This part holds a 23 g battery in the belly of a toy drone and lets it go when a fingernail pulls it outward. The battery must click in by itself.

Origin: under the craft's middle, on the level where the part slides; x is outward. The channel is 7.8 wide, and its floor, at z = 0, begins at x = 6.8. A boss of 3.6 diameter stands at x = 15.6, and a screw's washer covers it at z = 3.9. The battery's lug is 7.0 wide and reaches out to x = 6.5, with its underside at z = 1.7 and a 15 degree ramp above. Below the lug a notch in the battery lets you reach in to x = 4.95. A spring of 2.8 outside and 2.1 inside pushes inward along z = 1.85, from x = 19.5. It gives 2.3 N at rest and 1 N more per millimetre. The belly has a window from x = 8.35 to 13.35, 4.8 wide, whose outer face is at z = -1.6.

Allow 23 N on the lug in a crash. 100,000 a year.

Everything here slides, so I mould it in acetal, which runs on other plastics without grease.

The tongue is 7.4 mm wide and 1.5 thick, with its tip at x = 5.1. That puts 1.4 mm under the lug. In a crash it sees 23/(7.4 × 1.5) = 2 MPa in shear. The middle of the load, at x = 6.0, lies 0.8 mm beyond the floor's edge, which adds 23 × 0.8 × 6/(7.4 × 1.5²) = 6.6 MPa in bending. Acetal yields at about 65 MPa, so both are little. A slot round the boss allows 2.3 mm of travel and stops it at both ends, so the lug is free with 0.9 mm to spare, at 2.3 + 1.4 = 3.7 N.

As the battery goes in, the lug's ramp pushes the tongue out and also lifts it a little, within the play under the washer. The top of the tip is therefore bevelled, 0.4 across and 0.5 high, so that it can find its way back under the lug. A flat 1.0 mm wide still carries the load.

The button reaches down 1.6 mm and lies flush in the belly, where a landing can't push it. A groove across it takes the nail. At the back, a tapered peg holds the spring in line.

The part in CadQuery (millimetres):

```python
"""Battery release. Its origin lies under the craft's middle, on the level on which it slides. The passing lug lifts the tongue, whose lead-in then draws it down under the lug."""

import cadquery as cq

FIT = 0.15
BOSS_D = 3.6
LATCH_W, LATCH_Z, LATCH_H, TONGUE_H, LATCH_TIP, LATCH_END, LATCH_TRAVEL = 7.4, 8.3, 3.7, 1.5, 5.1, 19.5, 2.3
TONGUE_LEAD = (0.4, 0.5)
TONGUE_NOSE = 0.4
BUTTON_X, BUTTON_L, BUTTON_W, BUTTON_Z, BUTTON_CORNER = 8.5, 2.4, 4.4, 6.7, 0.6
NAIL_GROOVE = (1, 0.7)  # across the flush button
LATCH_BOSS_X = 15.6
SPRING_D = 2.8
SPRING_WIRE = 0.35
TONGUE_NOSE_Z = TONGUE_H - TONGUE_LEAD[1]

slot, ramp = BOSS_D + 2 * FIT, TONGUE_NOSE_Z - TONGUE_NOSE
release = (
    cq.Workplane("XZ")
    .polyline([(LATCH_TIP + TONGUE_LEAD[0], TONGUE_H), (LATCH_TIP, TONGUE_NOSE_Z), (LATCH_TIP, ramp), (LATCH_TIP + ramp, 0),
               (LATCH_END, 0), (LATCH_END, LATCH_H), (BUTTON_X + 2.4, LATCH_H), (BUTTON_X + 2.4, TONGUE_H)])
    .close()
    .extrude(LATCH_W / 2, both=True)
)

button = (
    cq.Workplane("XY", origin=(BUTTON_X + BUTTON_L / 2, 0, 0))
    .rect(BUTTON_L, BUTTON_W)
    .extrude(BUTTON_Z - LATCH_Z)
    .edges("|Z")
    .fillet(BUTTON_CORNER)
)
groove = (
    cq.Workplane("XY", origin=(BUTTON_X + BUTTON_L / 2, 0, BUTTON_Z - LATCH_Z))
    .box(NAIL_GROOVE[0], BUTTON_W, NAIL_GROOVE[1], centered=(True, True, False))
)
release = release.union(button).cut(groove)

# the boss in this slot ends the travel both ways
travel_slot = (
    cq.Workplane("XY", origin=(LATCH_BOSS_X - LATCH_TRAVEL / 2, 0, 0))
    .slot2D(LATCH_TRAVEL - 2 * FIT + slot, slot)
    .extrude(LATCH_H)
)
release = release.cut(travel_slot)

# peg for the spring
peg = cq.Solid.makeCone(
    SPRING_D / 2 - SPRING_WIRE - 0.05, SPRING_D / 2 - SPRING_WIRE - 0.4, 1.6,
    pnt=cq.Vector(LATCH_END, 0, LATCH_H / 2), dir=cq.Vector(1, 0, 0),
)
release = release.union(cq.Workplane(obj=peg))

result = release
```
